Tightened to 40 N·m, this nut draws a valve's bonnet onto its metal diaphragms with about 9.6 kN and keeps it there from −26 to 74 °C. With the valve body's shoulder as zero, the body's M26×1 thread runs from 2 to 10 mm, the top of the bonnet's 24.5 mm flange lies at 13 mm, and a 20 mm neck rises from it whose own spanner flats start at 25.2 mm and must stay free. It never meets the gas and comes off only for service, the fitter has a 25.4 mm open spanner, and 1,000 are used a year.

The job is a straight pull from thread to flange, with a place for the spanner that does not weaken it. As a dry part it is turned from 303, with two milled flats.

The M26×1 thread is 9 mm long and covers all 8 mm of the body's thread. Above it, a 26.3 mm relief gives the threading tool its run-out and takes the bonnet's flange. An inner shoulder, 11.5 mm up, bears on that flange, and a 20.3 mm bore follows the neck.

The outside is 30 mm. Its weakest ring, at the relief, carries 9,600 N / 164 mm² = 59 MPa.

The flats are 25.4 mm apart and start 13 mm up, above the inner shoulder. Cut lower, they would break into the 26.3 mm relief. Where they are, 2.5 mm of wall remains.

At 18.5 mm the outside steps in to a 24.5 mm collar. The nut is 23 mm high and ends 0.7 mm below the bonnet's flats, so both spanners fit at once.

The model, in OpenSCAD:

```openscad
// Valve nut. Its foot is at z = 0, which lies 1.5 mm above the valve body's shoulder once tightened.
// VALVE_NUT_Z, VALVE_LEDGE and VALVE_BONNET_Z count from the axis of the valve's ports, 11 mm below that shoulder.

$fn = 96;

VALVE_THREAD_D = 26;
VALVE_NUT_Z = 12.5;
VALVE_NUT_D = 30;
VALVE_NUT_H = 23;
VALVE_NUT_FLATS = 25.4;
VALVE_NUT_FLAT_Z = 13;
VALVE_NUT_SHOULDER = 18.5;
VALVE_NUT_COLLAR = 24.5;
VALVE_NUT_THREAD_HI = 9;
VALVE_NUT_THREAD_RELIEF = 26.3;
VALVE_LEDGE = 19;
DOME_T = 0.12;
PLIES = 2;
VALVE_FLANGE = 4.8;
VALVE_NECK = 20;
VALVE_BONNET_Z = VALVE_LEDGE + PLIES * DOME_T;
VALVE_NUT_SEAT = VALVE_BONNET_Z + VALVE_FLANGE - VALVE_NUT_Z;

SHOULDER_RISE = 0.5;
SHOULDER_R = 1.5;
FOOT_CHAMFER = 0.6;
COLLAR_CHAMFER = 0.5;
BORE_CHAMFER = 0.3;

// What a cutter takes off to leave spanner flats.
module flats(across, z, height, count = 2, turn = 0) {
    for (i = [0 : count - 1])
        rotate([0, 0, turn + i * 360 / count])
            translate([across / 2, -across / 2, z])
                cube([10, across, height]);
}

// Rounded corner between the outside and the sloping shoulder.
function shoulder_arc(steps = 16) =
    let (
        r = VALVE_NUT_D / 2,
        sweep = atan2(r - VALVE_NUT_COLLAR / 2, SHOULDER_RISE),
        x = r - SHOULDER_R,
        z = VALVE_NUT_SHOULDER - SHOULDER_R * tan(sweep / 2)
    )
    [for (i = [0 : steps])
        [x + SHOULDER_R * cos(sweep * i / steps),
         z + SHOULDER_R * sin(sweep * i / steps)]];

module half_section() {
    thread = VALVE_THREAD_D / 2;
    relief = VALVE_NUT_THREAD_RELIEF / 2;
    outside = VALVE_NUT_D / 2;
    collar = VALVE_NUT_COLLAR / 2;
    bore = (VALVE_NECK + 0.3) / 2;

    polygon(concat(
        [
            [thread, 0],
            [outside - FOOT_CHAMFER, 0],
            [outside, FOOT_CHAMFER]
        ],
        shoulder_arc(),
        [
            [collar, VALVE_NUT_SHOULDER + SHOULDER_RISE],
            [collar, VALVE_NUT_H - COLLAR_CHAMFER],
            [collar - COLLAR_CHAMFER, VALVE_NUT_H],
            [bore + BORE_CHAMFER, VALVE_NUT_H],
            [bore, VALVE_NUT_H - BORE_CHAMFER],
            [bore, VALVE_NUT_SEAT + BORE_CHAMFER],
            [bore + BORE_CHAMFER, VALVE_NUT_SEAT],
            [relief, VALVE_NUT_SEAT],
            [relief, VALVE_NUT_THREAD_HI],
            [thread, VALVE_NUT_THREAD_HI]
        ]
    ));
}

// A round nut with two flats, whose inner shoulder draws a bonnet down.
module ring_nut() {
    difference() {
        rotate_extrude() half_section();
        flats(VALVE_NUT_FLATS, VALVE_NUT_FLAT_Z, VALVE_NUT_H);
    }
}

ring_nut();
```
